This beam ties the housing's posts together and carries four stacker heads. Take x from the machine's middle and y forward from its rear face. The body spans x ±432; the panels enclose y 2 to 66.

The heads rest flat at 416 mm above the bench, centred at x ±108 and ±324. Each has M5 threads 60 mm either side of centre at y 12, 4 mm dowels 74 mm either side at y 10, and 14 mm cable bushes on centre at y 22 and 44. A full rack puts 65 N on each head at y 138.

Below are M4 threads: end posts x ±427, y 12 and 56, with a 4 mm dowel at y 34; middle post x −23, y 12; mullion x ±12, y 61. The rear panel's M4 screws arrive at x ±200, 7.5 mm below the heads. Spills occur. Yearly need: 100.

The beam fills the space between the panels: a 6061-T6 bar, 864 × 64 × 15 mm, sawn, then milled and drilled, and powder coated. Holes, threads and screw seats are masked: a coat of some 0.06 mm would close the dowel holes, and the screws earth the beam through bare metal.

The longest span, from middle post to end post, is 450 mm. With its two racks lumped at mid-span, the moment is 130 × 450 / 4 = 14.6 N·m. The weakest section is across two cable passages, where 36 mm of width remains: 36 × 15² / 6 = 1350 mm³, so about 11 MPa from the racks alone. That is low. The 15 mm is useful for the screws: M4 threads fit in the rear edge, and 10.5 mm stays under the sunk heads of the post screws. Those are sunk 4.5 mm because the stacker heads lie on top of them.

Each rack hangs 72 mm ahead of the front edge. The head bolts pass up through 5.5 mm holes 54 mm behind it, so a rack loads its pair with 65 × 72 / 54 = 87 N. Dowel holes are reamed to 4.02 mm, so the heads locate without force.

The model, in build123d:

```python
"""Beam. z is the height above the bench. The machine's rear face is y = 0 and forward is -y, so the brief's y 12 is -12 here."""

from build123d import *

CLEAR = {2.5: 2.9, 3: 3.4, 4: 4.5, 5: 5.5}  # clearance holes
SINK = {3: 6.5, 4: 8, 5: 10}  # counterbores
SNUG = 0.02
WIDTH = 864
HOUSING = 68
PANEL_T = 2
BEAM_T = 15
BEAM_TOP = 416
MID_Y = -HOUSING / 2
POST_T = 10
POST_SCREW_Y = 22
PROP_X = -23
PROP_Y = -12
POST_SCREWS = [(s * (WIDTH - POST_T) / 2, MID_Y + t * POST_SCREW_Y) for s in (-1, 1) for t in (-1, 1)] + [(PROP_X, PROP_Y)]
DOWEL_D = 4
POST_DOWELS = [(s * (WIDTH - POST_T) / 2, MID_Y) for s in (-1, 1)]
REAR_EDGE_X = (-200, 200)
REAR_HIGH = BEAM_TOP - BEAM_T / 2
MULLION_T = 10
MULLION_SCREWS = [(x, PANEL_T - HOUSING + MULLION_T / 2) for x in (-12, 12)]
RACK_PITCH, RACK_Y = 216, -138
RACK_X = [RACK_PITCH * (i - 1.5) for i in range(4)]
HEAD_BOLTS, HEAD_DOWELS, HEAD_PASSAGES, PASSAGE_D = [(-60, 126), (60, 126)], [(-74, 128), (74, 128)], [(0, 94), (0, 116)], 14
TOP = Plane.XY
FACE = Plane.XZ
CUT = Mode.SUBTRACT


def block(xs, ys, zs, mode=Mode.ADD):
    """A box between three pairs of limits."""
    with Locations((sum(xs) / 2, sum(ys) / 2, sum(zs) / 2)):
        Box(*(abs(b - a) for a, b in (xs, ys, zs)), mode=mode)


def boss(plane, d, start, end, at=((0, 0),), mode=Mode.ADD):
    """Cylinders at points of a plane, between two heights over it."""
    with BuildSketch(plane.offset(start)) as circles:
        with Locations(*at):
            Circle(d / 2)
    extrude(circles.sketch, end - start, dir=plane.z_dir, mode=mode)


def holes(plane, d, start, end, at=((0, 0),)):
    boss(plane, d, start, end, at, CUT)


def shifted(points, x, y):
    return [(x + u, y + v) for u, v in points]


low = BEAM_TOP - BEAM_T
with BuildPart() as beam:
    block((-WIDTH / 2, WIDTH / 2), (PANEL_T - HOUSING, -PANEL_T), (low, BEAM_TOP))
    holes(TOP, CLEAR[4], low, BEAM_TOP, POST_SCREWS + MULLION_SCREWS)
    holes(TOP, SINK[4], BEAM_TOP - 4.5, BEAM_TOP, POST_SCREWS + MULLION_SCREWS)
    holes(TOP, DOWEL_D + SNUG, low, BEAM_TOP, POST_DOWELS + [p for x in RACK_X for p in shifted(HEAD_DOWELS, x, RACK_Y)])
    for x in RACK_X:
        holes(TOP, CLEAR[5], low, BEAM_TOP, shifted(HEAD_BOLTS, x, RACK_Y))
        holes(TOP, PASSAGE_D, low, BEAM_TOP, shifted(HEAD_PASSAGES, x, RACK_Y))
    holes(FACE, 4, PANEL_T, PANEL_T + 11, [(x, REAR_HIGH) for x in REAR_EDGE_X])

result = beam.part
```
